Wanted: the outer half of a split clamp that holds a 20 mm stem to a slotted rail. The inner half is done. It reaches from the rail to 0.5 mm short of the stem's axis, is 42 mm wide and 21 mm high, and has two 5.5 mm holes, 15 mm to each side of the stem.

Your half takes the M5 socket screws that draw everything together. Measured from the stem's axis toward the rail, the nuts' threads run from 18 to 22.5 mm, and the groove's floor is at 23 mm. The screws must not touch that floor, or they won't clamp. Use a stock length.

This side faces the middle of the frame, where air tubes and leads pass, so nothing should snag them. Fitters reach the screws from there with a hexagon key. The yearly need is 1,500.

The screw's length settles this part. With its head seated 8 mm from the stem's axis, an M5 x 30 reaches 22 mm toward the rail: 4 mm into the nut and 1 mm short of the floor. Heads on the outer face, 17 mm out, would not work. A 35 mm screw would only just reach the thread, and a 40 mm one would touch the floor.

So each hole has a 10 mm counterbore, 9 mm deep, which also sinks the 5 mm head out of the way of tubes. The outer corners are rounded to 7 mm for the same reason. They cut into the counterbores' mouths, but only above the heads.

Behind the stem 7 mm of metal carries the pull between the screws. The inner face stands 0.5 mm back from the axis, which leaves a 1 mm gap between the halves to close on the stem.

The outline is constant along the stem, so the cap is sawn from a 6063-T6 extrusion, drilled, counterbored and anodised.

The model, in FreeCAD:

```python
"""Stem cap."""

import FreeCAD as App
import Part
from FreeCAD import Vector
import math

CLEAR = {2: 2.4, 3: 3.4, 4: 4.5, 5: 5.5}
SHANK_D = 20
SEAT_W, SEAT_H, SEAT_GAP, SEAT_SCREW_Y = 42, 21, 0.5, 15
STEM_CAP_T, STEM_CAP_R, STEM_CAP_SEAT, STEM_CAP_BORE = 17, 7, 8, 10


def upright_edges(shape, x):
    return [
        e for e in shape.Edges
        if abs(e.BoundBox.ZLength - SEAT_H) < 1e-3 and abs(e.CenterOfMass.x - x) < 1e-3
    ]


def stem_half(depth, corner):
    """One half of the split stem clamp, on the +x side of the stem."""
    r = SHANK_D / 2
    y = math.sqrt(r**2 - SEAT_GAP**2)
    z = -SEAT_H / 2
    outline = Part.makePolygon([
        Vector(SEAT_GAP, -y, z),
        Vector(SEAT_GAP, -SEAT_W / 2, z),
        Vector(depth, -SEAT_W / 2, z),
        Vector(depth, SEAT_W / 2, z),
        Vector(SEAT_GAP, SEAT_W / 2, z),
        Vector(SEAT_GAP, y, z),
    ])
    bore = Part.Arc(Vector(SEAT_GAP, y, z), Vector(r, 0, z), Vector(SEAT_GAP, -y, z)).toShape()
    section = Part.Face(Part.Wire(outline.Edges + [bore]))
    half = section.extrude(Vector(0, 0, SEAT_H))
    half = half.makeFillet(corner, upright_edges(half, depth))
    return half.makeFillet(0.5, upright_edges(half, SEAT_GAP))


cap = stem_half(STEM_CAP_T, STEM_CAP_R)
for y in (-SEAT_SCREW_Y, SEAT_SCREW_Y):
    top = Vector(STEM_CAP_T, y, 0)
    cap = cap.cut(Part.makeCylinder(STEM_CAP_BORE / 2, STEM_CAP_T - STEM_CAP_SEAT, top, Vector(-1, 0, 0)))
    cap = cap.cut(Part.makeCylinder(CLEAR[5] / 2, STEM_CAP_T, top, Vector(-1, 0, 0)))

result = cap
Part.show(result)
```
